Four of these hold the upper body of a small mobile robot above its steel frame, across a slot that a laser scanner looks through. Each stands on a 5 mm steel flange with an M8 weld nut, passes a 24.4 mm hole in a 2 mm floor sheet that lies on the flange, and carries a 6 mm aluminium plate whose underside is 41 mm above the flange. The plate has a 12.6 mm hole on the same axis, and an M8 bolt with a heavy washer clamps the stack from above. With the whole lifting load over the front rollers, one post takes 1.1 kN down at the front, or 0.3 kN up at the rear. Indoor use; 1,600 a year.

The post has to place the plate as well as carry it, so that the upper body can be lowered on and bolted without a jig. It is turned from 6061 bar, drilled through at 9 mm for the bolt, and parted off.

The body is 24 mm across, and the hole in the floor sheet locates its foot. On top, a spigot 12 mm across enters the plate's hole. It is 4 mm high, less than the plate's 6 mm, so the washer clamps the plate and never lands on the spigot.

The ring under the plate measures some 290 mm². The load of 1.1 kN presses it with only 4 MPa. Bolt preload governs: about 17 kN gives 58 MPa, well within what 6061-T6 bears. The edges have 0.5 mm chamfers, which help both ends to enter.

The model, in OpenSCAD:

```openscad
// Post. The slot floor locates its foot, and its spigot locates the carrier.

$fn = 96;

CLEAR_8 = 9.0;
SLOT_Z = 164;
FLOOR_T = 2;
FRAME_TOP = SLOT_Z - FLOOR_T;
POST_D = 24;
POST_SPIGOT = 12;
POST_SPIGOT_H = 4;
CARRIER_Z = 203;

bore = CLEAR_8 / 2;
outside = POST_D / 2;
spigot = POST_SPIGOT / 2;
high = CARRIER_Z - FRAME_TOP;
top = high + POST_SPIGOT_H;

// Half the section of a round piece, as radius and height.
module section() {
    polygon([
        [bore, 0],
        [outside - 0.5, 0],
        [outside, 0.5],
        [outside, high - 0.5],
        [outside - 0.5, high],
        [spigot, high],
        [spigot, top - 0.5],
        [spigot - 0.5, top],
        [bore, top]
    ]);
}

module post() {
    rotate_extrude() section();
}

post();
```
